In a robot's wrist a small shaft carries a bevel wheel inward and a belt pulley outward. This part bears that shaft in the forearm's cheek, and the tilting wrist body also pivots on it.

Distances run outward from the wrist centre along the tilt axis.
- Cheek: bore Ø43 from 23.5 mm, then a Ø59 recess with its floor at 40.5 and its mouth at 45.5. Four M3 threads in the floor, on Ø50.
- Wrist body's bearing: 30 × 42 × 7, from 15 to 22 mm. It carries up to 600 N.
- Shaft: Ø8, in two bearings 8 × 19 × 6, at 20 to 26 and 38.5 to 44.5 mm. The wheel's Ø16 hub ends at 20.
- Gear grease must not reach the belt. A seal 8 × 16 × 7 is available.
- The wheel's distance from the centre must be adjustable by tenths.
- It goes in and out from the belt's side. 300 a year.

Three bearing seats must run true to one another, and the space between a 30 mm journal and a 19 mm bore is only 5.5 mm. A steel sleeve does this best: 42CrMo4, turned in two chuckings, with the journal and both bores ground.

The journal takes the wrist's bearing against a shoulder at 22 mm. The load acts only 5 mm from the cheek, so 600 N bends the neck to under 2 MPa. Behind it a 42.94 mm body locates in the cheek's bore, and a Ø58 flange, 4.5 mm thick, lies flush in the recess with four countersunk M3 screws.

A shim under the flange sets the gear mesh, so I put the flange's face at 41 mm and leave about half a millimetre for it. Inside, a Ø14 land stops the inner bearing on one side and the seal on the other. The seal sits between the two bearings, on the grease's only way along the shaft to the belt.

The model, in FreeCAD:

```python
"""Bevel cartridge."""

import math
import FreeCAD as App
import Part
from FreeCAD import Vector

CLEAR = {3: 3.4, 4: 4.5, 5: 5.5, 6: 6.6, 8: 9, 10: 11, 14: 15.5}
SUNK_HEAD = 2.24  # ISO 10642, times the thread
PILOT_PLAY = 0.06  # off the spigot of every pilot
LEAD_IN = 0.5


def circle_of(diameter, count, start=0):
    angles = [math.radians(start + 360 * k / count) for k in range(count)]
    return [(diameter / 2 * math.cos(a), diameter / 2 * math.sin(a)) for a in angles]


PULLEY_BOSS = (11, 1.5)
WELL_FLOOR = 45.5
FORK = (-23.5, 40)  # the inner faces of the cheeks
SHAFT_BEARING = (8, 19, 6)
WRIST_BEARING = (30, 42, 7)
BEVEL_HUBS = ((16, 20), (14, 30))  # diameter, and its end from the cones' apex
CARTRIDGE = dict(nose=14.5, land_d=14, body_d=43, flange_d=58, flange_from=41, bolt_circle=50, bolts=4)
BEVEL_SEAL, BEVEL_SEAL_AT = (16, 7), 30  # a lip seal between the cartridge's bearings keeps the gears' grease off the belt
PULLEY_FROM = 46
BEARING_SLIDE = 0.02
WRIST_BARREL = [(40, FORK[0] + 1.5), (43.5, -4), (45.5, 16), (46, FORK[1] - 0.7)]  # radius, y
CARTRIDGE_SPOTS = circle_of(CARTRIDGE["bolt_circle"], CARTRIDGE["bolts"], 45)


def turned(profile):
    """The solid that a profile of (radius, z) sweeps about z."""
    points = [Vector(r, 0, z) for r, z in profile]
    face = Part.Face(Part.makePolygon(points + points[:1]))
    return face.revolve(Vector(0, 0, 0), Vector(0, 0, 1), 360)


def hole_shape(spot, d, deep, sink):
    x, y = spot
    r, top = d / 2, 0.01
    sink_depth = sink / 2 - r
    shank = Part.makeCylinder(r, deep + 2 * top, Vector(x, y, WELL_FLOOR - deep - top))
    head = Part.makeCone(r, sink / 2 + top, sink_depth + top, Vector(x, y, WELL_FLOOR - sink_depth))
    return shank.fuse(head)


JOURNAL_OVER = 0.005
INNER_BEARING_AT = BEVEL_HUBS[0][1]
OUTER_BEARING_TO = PULLEY_FROM - PULLEY_BOSS[1]
CARTRIDGE_HOLES = [hole_shape(spot, CLEAR[3], WELL_FLOOR - CARTRIDGE["flange_from"], 3 * SUNK_HEAD) for spot in CARTRIDGE_SPOTS]


def cartridge_profiles():
    """Outside and inside of the bevel cartridge as (radius, distance from the wrist centre)."""
    tip, shoulder, flange, c = CARTRIDGE["nose"], -WRIST_BARREL[0][1], CARTRIDGE["flange_from"], LEAD_IN
    journal, body, rim, seat = (WRIST_BEARING[0] + JOURNAL_OVER) / 2, (CARTRIDGE["body_d"] - PILOT_PLAY) / 2, CARTRIDGE["flange_d"] / 2, (SHAFT_BEARING[1] + BEARING_SLIDE) / 2
    inner, outer, land, seal = INNER_BEARING_AT + SHAFT_BEARING[2], OUTER_BEARING_TO - SHAFT_BEARING[2], CARTRIDGE["land_d"] / 2, BEVEL_SEAL[0] / 2
    return ([(journal - c, tip), (journal, tip + c), (journal, shoulder), (journal + 1.5, shoulder), (journal + 1.5, shoulder + 1.5), (body - c, shoulder + 1.5),
             (body, shoulder + 1.5 + c), (body, flange), (rim, flange), (rim, WELL_FLOOR)],
            [(seat + c, tip), (seat, tip + c), (seat, inner), (land, inner), (land, BEVEL_SEAL_AT), (seal, BEVEL_SEAL_AT), (seal, outer - c), (seal + c / 2, outer),
             (seat, outer), (seat, WELL_FLOOR - c), (seat + c, WELL_FLOOR)])


outside, inside = cartridge_profiles()
cartridge = turned(outside + inside[::-1])
for hole in CARTRIDGE_HOLES:
    cartridge = cartridge.cut(hole)

result = cartridge.removeSplitter()
Part.show(result)
```
